The cameras and range finders of a guide robot must keep their aim to each other, and come off the mast as one unit. This part holds them. Heights are in mm from the locating dowels; depths from the mast's middle.

- Mast: outer faces 180 apart. A 4 mm dowel stands out of each, on the middle. M5 screws at -52 and +53, 10 ahead.
- The instruments mount on a plane 75.5 ahead:
  - colour camera at +107.5 on the centre line, four M2 screws on a 28 mm square, with a plug at its back;
  - two M4 spacers on the centre line, at -84.5 and -50.5;
  - range finder holder at -14: M4 screws 136 apart, and two 4 mm pegs 80 apart.
- A front display's lead passes through at about +20, 46 left of the centre line. Its socket lies 46 ahead of the plane, at +34.
- Load: the instruments, under 1 kg. The unit slides on from the front.
- 20 a year.

Aim between instruments is the point, so all of them share one flat face whose holes come from one laser cut. Two bends then make a U, with flanks that fit over the mast's 180 mm. The load is small; 3 mm aluminium 5052 is stiff enough and bends well.

The flanks have notches 4.2 mm wide, open to the rear. The unit slides on from the front until the notches take the dowels, which set its height; the M5 screws only clamp.

The holder's right peg enters a round 4.2 mm hole, and its left one a slot 6 mm long. One peg places it and the other stops it turning, without the two fighting over their spacing.

The face is 135 mm high. Only a 44 mm wide tongue goes on up to the camera and down to the lower spacer. A 16 mm hole passes the camera's plug, and a 110 x 56 mm window the display's lead.

The part in OpenSCAD (millimetres):

```openscad
// Head carrier. z counts from the floor, and the dowels are at z = 1042; y = 0 is the mast's middle, -y the front, and +x the right as seen from the front.

$fn = 96;
eps = 0.1;

HEIGHT = 1200;
PANEL_T = 2;
TOP_R = 170;
TOP_ANGLE = 28;
BROW_R = 80;
FRONT_ANGLE = 18;  // the panel's flat, from upright
DEPTH_X = 16.7;
DEPTH_Y = -148;
DEPTH_Z = 969.5;
DEPTH_TOE = 20;
DEPTH_GAP = 1.5;
DEPTH_BODY = [20, 99, 23];
DEPTH_SPACER = 40;
CAMERA_Z = 1149.5;
DISPLAY_S = 56;
DISPLAY_SIZE = [121, 76, 6];  // 5 inch, its outline
HOLDER_Z = 1028;
HOLDER_SCREWS = 136;
HOLDER_PEGS = 80;
PEG_PLAY = 0.2;
PEG_SLOT = 6;
HOLDER_CLEAR = 4.8;
AL = 3;
BEND_R = 4;  // inside radius
MAST_X = 80;
MAST_W = 20;
MAST_DEEP = 40;
HEAD_SCREWS_Z = [990, 1095];
DOWEL_D = 4;
HEAD_DOWEL_Z = 1042;
CAMERA_HOLES = 28;

// Clearance holes for M2, M4 and M5
CLEAR_2 = 2.4;
CLEAR_4 = 4.5;
CLEAR_5 = 5.5;
SIDES = [1, -1];

DEPTH_BACK = PANEL_T + DEPTH_GAP + DEPTH_BODY[2];
WING_FROM = 13;
SENSOR_Y = DEPTH_Y + DEPTH_BACK * cos(DEPTH_TOE)
    + (DEPTH_X + DEPTH_BACK * sin(DEPTH_TOE) - WING_FROM) * tan(DEPTH_TOE);
HEAD_Y = SENSOR_Y + AL + DEPTH_SPACER;
SENSOR_SCREWS_Z = [DEPTH_Z - 12, DEPTH_Z + 22];
FLANK_X = MAST_X + MAST_W / 2 + AL / 2;
DISPLAY_LEAD_Z = HEIGHT - TOP_R + (TOP_R - BROW_R) * cos(TOP_ANGLE)
    + (BROW_R - PANEL_T - DISPLAY_SIZE[2]) * sin(FRONT_ANGLE)
    - DISPLAY_S * cos(FRONT_ANGLE);

low = HEAD_SCREWS_Z[0] - 15;
high = HEAD_SCREWS_Z[1] + 15;
flank_end = 5;

module rounded(w, h, r) {
    hull()
        for (sx = SIDES, sy = SIDES)
            translate([sx * (w / 2 - r), sy * (h / 2 - r)]) circle(r);
}

// A block from y = front to y = back, with its two front corners rounded.
module trough(half, front, back, r) {
    hull() {
        for (sx = SIDES)
            translate([sx * (half - r), front + r]) circle(r);
        translate([-half, back - 1]) square([2 * half, 1]);
    }
}

// The section of the bent sheet, its front face on y = 0.
module bent() {
    difference() {
        trough(FLANK_X + AL / 2, 0, flank_end - HEAD_Y, BEND_R + AL);
        trough(FLANK_X - AL / 2, AL, flank_end - HEAD_Y + eps, BEND_R);
    }
}

// A cutter through the front, drawn in x and z.
module through_front(deep = 4) {
    translate([0, HEAD_Y + AL / 2, 0])
        rotate([90, 0, 0])
            linear_extrude(2 * deep, center = true) children();
}

// A cutter through both flanks, drawn in y and z.
module through_flanks() {
    rotate([90, 0, 90])
        linear_extrude(2 * (FLANK_X + AL), center = true) children();
}

// The notch in both flanks of a bracket, which slides over the dowels.
module dowel_notch(z) {
    wide = DOWEL_D + 0.2;
    translate([MAST_DEEP / 4, z])
        rounded(MAST_DEEP / 2 + wide, wide, wide / 2);
}

module blank() {
    bottom = SENSOR_SCREWS_Z[0] - 12;
    top = CAMERA_Z + 19;
    translate([0, HEAD_Y, 0]) {
        translate([0, 0, low]) linear_extrude(high - low) bent();
        translate([0, AL, (bottom + top) / 2])
            rotate([90, 0, 0])
                linear_extrude(AL) rounded(44, top - bottom, 5);
    }
}

module carrier() {
    difference() {
        blank();

        through_front() {
            // Sensor bracket
            for (z = SENSOR_SCREWS_Z)
                translate([0, z]) circle(d = CLEAR_4);

            // Camera
            translate([0, CAMERA_Z]) {
                for (sx = SIDES, sy = SIDES)
                    translate([sx, sy] * CAMERA_HOLES / 2) circle(d = CLEAR_2);
                circle(d = 16);
            }

            // Holder: screws, a round peg hole and a slotted one
            translate([0, HOLDER_Z]) {
                for (sx = SIDES)
                    translate([sx * HOLDER_SCREWS / 2, 0]) circle(d = HOLDER_CLEAR);
                translate([HOLDER_PEGS / 2, 0]) circle(d = DOWEL_D + PEG_PLAY);
                translate([-HOLDER_PEGS / 2, 0])
                    rounded(PEG_SLOT, DOWEL_D + PEG_PLAY, (DOWEL_D + PEG_PLAY) / 2);
            }

            // Display lead
            translate([0, DISPLAY_LEAD_Z - 12]) rounded(110, 56, 12);
        }

        // Mast screws and dowels
        through_flanks() {
            for (z = HEAD_SCREWS_Z)
                translate([-MAST_DEEP / 4, z]) circle(d = CLEAR_5);
            dowel_notch(HEAD_DOWEL_Z);
        }
    }
}

carrier();
```
